Inside a robot arm's elbow, one ring has to surround the reducer's flexing cup, hold down the output bearing and seal the joint's running gap.

Datum: the face against the reducer's toothed ring, positive toward the motor; mm.

- Toothed ring: 60 outside. The fixed barrel's 60 bore, which begins at −3, centres both it and this part. Twelve M3 screws on a 54 circle from 15° clamp the whole stack and pass through this part.
- Cup: 43 across, flexing slightly, ending at −21.4. Its end is bevelled at 45°, from 42.4 across at −19.3 to 38.8 at −21.1.
- Bearing: outer ring 41 outside and 33 inside, upper face at −23.9. The next housing holds its lower part and ends at −26.1.
- Output hub: 31 across, turning through the middle.
- The swinging link surrounds the stack with a 61 bore, which begins at −3.3. Seal against it with a 1.5 cord O-ring.

The bearing carries about 75 N. The joint turns at 45 degrees a second; grease inside, rain outside. 300 a year.

This ring ties bearing and reducer to one axis, so the bearing seat and the outside are turned in one chucking, from 6061-T6. The bolt circle is drilled in a jig.

It runs from the toothed ring down to −25.9, which puts the last 2 mm of the bearing ring in a 41 mm seat. That leaves 0.2 mm to the next housing, so the screws clamp the bearing and not the two housings.

A lip with a 35 mm bore rests on the bearing ring. It is 1.8 mm thick at its edge, and a 45 degree buttress stiffens it toward the wall. The hub passes with 2 mm to spare. Above it the bore is 45.7 mm, which gives the flexing cup over 1 mm all round.

The O-ring's groove is centred at −6, with a 58.6 mm floor; in the link's 61 mm bore the cord is squeezed by 20%. Only 0.6 mm of metal is left there over the screw holes, so the groove must not be cut deeper.

The model, in FreeCAD:

```python
"""Elbow 2 cup housing."""

import math
import FreeCAD as App
import Part
from FreeCAD import Vector

FIT = 0.04  # play of a pilot, taken off the shaft
LEAD_IN = 0.4
CLEAR = {2: 2.4, 2.5: 2.9, 3: 3.4, 4: 4.5, 5: 5.5, 6: 6.6}  # ISO 273 clearance holes
GLAND_W = 2
GLAND_DEPTH = 1.2
RUNNING_SEAL_Z = -6

# A pitch joint along z: the circular spline seats on z = 0, the output is below it and the motor above.
od, pcd, n, m = 60, 54, 12, 3
cup, pd = 21.4, 43.2
bearing = (25, 41, 8)
bearing_z = -cup - 2.5 - bearing[2]
link_bore = od + 1


def circle_of(pcd, count, start=0):
    """Points evenly spaced on a bolt circle."""
    return [polar(pcd / 2, start + k * 360 / count) for k in range(count)]


def polar(radius, degrees):
    return radius * math.cos(math.radians(degrees)), radius * math.sin(math.radians(degrees))


def revolved(points):
    """Revolves a section of (radius, z) points about z."""
    section = Part.makePolygon([Vector(r, 0, z) for r, z in points + points[:1]])
    return Part.Face(section).revolve(Vector(0, 0, 0), Vector(0, 0, 1), 360)


_, outside, width = bearing
ring, room, lip = bearing_z + width, pd + 2.5, max(outside - 6, round(0.92 * pd))
buttress = (room - lip) / 2
start = ring - 2
outer_r = (od - FIT) / 2
gland_r = link_bore / 2 - GLAND_DEPTH

housing = revolved([
    # outside, with the groove of the running seal
    (outer_r - LEAD_IN, start),
    (outer_r, start + LEAD_IN),
    (outer_r, RUNNING_SEAL_Z - GLAND_W / 2),
    (gland_r, RUNNING_SEAL_Z - GLAND_W / 2),
    (gland_r, RUNNING_SEAL_Z + GLAND_W / 2),
    (outer_r, RUNNING_SEAL_Z + GLAND_W / 2),
    (outer_r, -LEAD_IN),
    (outer_r - LEAD_IN, 0),
    # room of the cup, down to the buttressed lip over the bearing
    (room / 2 + LEAD_IN, 0),
    (room / 2, -LEAD_IN),
    (room / 2, ring + 1.8 + buttress),
    (lip / 2, ring + 1.8),
    (outside / 2 - 3, ring + 1.8),
    (outside / 2 - 3, ring),
    # seat of the bearing
    (outside / 2, ring),
    (outside / 2, start + LEAD_IN),
    (outside / 2 + LEAD_IN, start),
])

tie_screws = [Part.makeCylinder(CLEAR[m] / 2, -start + 2, Vector(x, y, start - 1))
              for x, y in circle_of(pcd, n, 15)]
housing = housing.cut(tie_screws)

result = housing
Part.show(result)
```
